A battery case has a front cover whose rim is screwed to the case's top and bottom walls. We need the strip that receives those screws, one at each end, so 6,000 a year. Measure from the cover's front face and the middle of the case.

The wall is 1.5 mm steel and starts 20.5 back; the strip lies against its inner face and reaches forward under the rim. Three M4 screws stand 10 back, at 0 and ±175, in seats that are pressed inward and bear on the strip. Each screw needs a DIN 928 weld nut, 7 across flats, behind it. The cover's skin is 1.2 thick, the case's round corners begin at ±220.5, and a shelf's foot starts 34.9 back. The cover is pushed on by hand, often by a fitter at the wall, and its pressed seats must not catch.

The strip has to hold three nuts in line and guide the cover on. It is an angle of 1.2 mm DC01, laser-cut with one fold, which needs no tool of its own.

It runs from 2 to 33.5 behind the cover's face. That clears the cover's skin by 0.8, gives 13 of overlap on the wall for spot welds, and stops 1.4 short of the shelf's foot. The front edge is folded 8 inward. This stiffens the strip between screws, and the bend's 2.4 outer radius leads the pressed seats on instead of catching them.

The length is 411, which ends 15 before each round corner and 30.5 beyond the outer screws. The holes are 5, so the M4 screws pass freely to the nuts behind them. At 10 back, each nut clears the inside of the bend.

The model, in build123d:

```python
"""End lip."""

import math
from build123d import *

WIDTH = 491
CORNER = 25
COVER_T = 1.2
ARC_X = WIDTH / 2 - CORNER
SCREW_PITCH = 175
SCREW_Y = 10
SCREW_HOLE = 5
END_SCREWS = 3
LIP_T, LIP_FRONT, LIP_REAR, LIP_RETURN, LIP_SHORT = COVER_T, 2, 33.5, 8, 15


def folded(plane, t, *path, skin=0):
    """The sketch of a folded sheet: the metal lies to the left of the path, and bends have t as inner radius. skin thickens it on both faces."""
    points = [Vector(p) for p in path]
    ways = [(b - a).normalized() for a, b in zip(points, points[1:])]
    lefts = [Vector(-w.Y, w.X) for w in ways]
    with BuildSketch(plane) as section:
        with BuildLine():
            for k in (0, -1):
                Line(points[k] - lefts[k] * skin, points[k] + lefts[k] * (t + skin))
            for face in (-skin, t + skin):
                last = points[0] + lefts[0] * face
                for corner, a, b, na, nb in zip(points[1:], ways, ways[1:], lefts, lefts[1:]):
                    turn = math.atan2(a.cross(b).Z, a.dot(b))
                    radius = 2 * t if turn > 0 else -t
                    centre = corner - a * radius * math.tan(turn / 2) + na * radius
                    bend = ThreePointArc(*[centre - n * (radius - face) for n in (na, (na + nb).normalized(), nb)])
                    if (bend @ 0 - last).length > 1e-6:
                        Line(last, bend @ 0)
                    last = bend @ 1
                Line(last, points[-1] + lefts[-1] * face)
        make_face()
    return section.sketch


length = 2 * (ARC_X - LIP_SHORT)
screws = END_SCREWS

with BuildPart() as angle:
    extrude(folded(Plane.YZ, LIP_T, (LIP_REAR, 0), (LIP_FRONT, 0), (LIP_FRONT, -LIP_RETURN)), length / 2, both=True)
    with Locations((0, SCREW_Y)), GridLocations(SCREW_PITCH, 0, screws, 1):
        Hole(SCREW_HOLE / 2)

result = angle.part
```
